- Spans between the front and rear shells of an underwater vehicle, which other rods hold together, and holds the inner edge of a side sleeve by which it is lifted.
- Datum: vehicle centre; across, up, and along.
- The sleeve clamps it at 92 across and 25 up, in an ear at each end, from 52 to 70 mm from the middle. Between the ears it is bare. Its clamp is bored 5 mm.
- Both ends stand in blind sockets of 5.1 mm at 60.5 across and 17 up. Mouths are 158 from the middle, floors 168.3.
- Sleeve and sockets all run parallel to the vehicle's length.
- Carries 20 N crosswise when the vehicle is lifted, half at each ear; the sleeve stops it turning.
- Sea water. 6,000 a year.

The sleeve and the sockets lie on parallel lines 32.5 mm apart, so this is a plain 5 mm bar, cranked the same way at both ends. It is 6063-T6, anodised.

It is straight for 70.5 mm each side of the middle, which just covers the clamp. Two 60° bends then shift it across, and it runs straight to 168 mm. That puts 10 mm into each socket and leaves 0.3 mm at the floor for length errors.

With 10 N at each end, about 93 mm from the clamp, bending is 930 / 12.3 = 76 MPa, well inside the alloy's strength. The bends are the risk. At 15 mm radius the outer fibre stretches 2.5 / 15 = 17 %, which is more than the 10 % or so that T6 stretches before it breaks. So the bar must be bent in T4 and aged to T6 afterwards, and first pieces must be checked for cracks.

The model, in FreeCAD:

```python
"""Inner rod. Its origin is its own middle, 92 across and 25 up from the vehicle's centre; x points from there to the sockets' line, y runs along the vehicle."""

import FreeCAD as App
import Part
from FreeCAD import Vector
from math import cos, radians, sin

RAIL_D = 5
INNER_AT = (92, 25)
INNER_END_AT = (60.5, 17)
INNER_END = 168
INNER_BEND = 60
INNER_R = 15
SLEEVE_END = 70


def bent_rod(d, straight, shift, angle, radius, end):
    """A rod along y, cranked by shift along x at both ends."""
    a = radians(angle)
    slant = (shift - 2 * radius * (1 - cos(a))) / sin(a)
    swing = lambda turn: Vector(radius * (1 - cos(turn)), radius * sin(turn), 0)
    start = Vector(0, straight, 0)
    finish = start + swing(a) * 2 + Vector(sin(a), cos(a), 0) * slant
    # three points make an arc, two a line
    half = [(start, start + swing(a / 2), start + swing(a)), (start + swing(a), finish - swing(a)),
            (finish - swing(a), finish - swing(a / 2), finish), (finish, Vector(shift, end, 0))]
    other_half = [[Vector(p.x, -p.y, 0) for p in points[::-1]] for points in half[::-1]]
    runs = [*other_half, (Vector(0, -straight, 0), start), *half]
    path = Part.Wire([(Part.Arc(*points) if len(points) == 3 else Part.LineSegment(*points)).toShape() for points in runs])
    profile = Part.Wire([Part.Circle(Vector(shift, -end, 0), Vector(0, 1, 0), d / 2).toShape()])
    return path.makePipeShell([profile], True, False)


INNER_CRANK = Vector(INNER_END_AT[0] - INNER_AT[0], 0, INNER_END_AT[1] - INNER_AT[1])
INNER_ROD = (RAIL_D, SLEEVE_END + 0.5, INNER_CRANK.Length, INNER_BEND, INNER_R, INNER_END)

result = bent_rod(*INNER_ROD)
Part.show(result)
```
